Inside a hollow robot joint, leads pass along the axis while the motor's rotor spins round them at up to 2,000 rpm. Please design the tube that guards the leads. It turns slowly with the joint's output.

Distances from the tube's output end:
- 0 to 15.5 mm: held in a 15.1 mm bore of the output flange.
- 26.3 to 29.3 mm: a lip seal for 15 mm runs on it, with the gear's grease on one side.
- Up to the bearing: the rotor's 16 mm bore surrounds it.
- 94 to 98 mm: a 15 mm bore ball bearing centres it.
- 100.4 mm: the tube ends; an encoder ring with an M15 x 0.5 thread, 2.4 mm long, screws on here.

Connectors that need a 12 mm way are threaded through at assembly. Quantity: 52 a year.

Seal and bearing fix the outside at 15 mm, and the connectors need 12 mm inside. A 1 mm wall gives a 13 mm bore, so the plugs pass with 1 mm to spare.

The seal's lip rubs at up to 1.6 m/s (pi x 0.015 m x 2,000 / 60). That calls for a smooth, rust-free surface, so I choose stainless 304 tube, sawn to 100.4 mm and ground outside. Grinding also gives the bearing its seat. The ground tube clears the rotor by 0.5 mm all round.

The encoder ring's fine thread is cut over the last 2.5 mm. At 0.5 mm pitch it leaves about 0.7 mm of wall, enough for a ring that carries no load. The output end stays plain: it goes in first, through the seal, and its small chamfer spares the lip. In the flange, 0.05 mm a side is left for adhesive.

The model, in CadQuery:

```python
"""Large cable sleeve. Ground for the lip seal and for its bearing; the output's encoder ring is screwed on its end."""

import cadquery as cq

# z runs from the middle of the housing's web toward the output.
cup_l = 31.8  # from the circular spline's outer face to the boss; a hollow wave generator has no hub beyond it
stack = 13
overhang = 5.5  # end windings

WEB = 10
LOCK_RING_L = 4.5
SHIELD_T = 4.5
FLANGE_FLOOR = 8
SLEEVE_D = 15
SLEEVE_WALL = 1
BRAKE_L = 10
ENCODER_BOARD = (14, 15.6, 1)
CHIP_H = 1
READ_GAP = 0.4
ENCODER_GAP = ENCODER_BOARD[2] + CHIP_H + READ_GAP  # from the driver board to the rings
BOARD_LIFT = 9

z_boss = WEB / 2 + cup_l
z_bearing = z_boss + LOCK_RING_L
z_stack = -WEB / 2 - 0.5 - overhang
z_shield = z_stack - stack - overhang - 1
z_brake = z_shield - SHIELD_T
z_tail = z_brake - BRAKE_L
z_board = z_tail - BOARD_LIFT
z_encoder = z_board + ENCODER_GAP

inside = SLEEVE_D - 2 * SLEEVE_WALL
outside = SLEEVE_D
z0 = z_encoder + 0.5
z1 = z_bearing + FLANGE_FLOOR
lead = 0.3

result = (
    cq.Workplane("XY", origin=(0, 0, z0))
    .circle(outside / 2)
    .circle(inside / 2)
    .extrude(z1 - z0)
    .faces("<Z or >Z")
    .edges()
    .chamfer(lead)
)
```
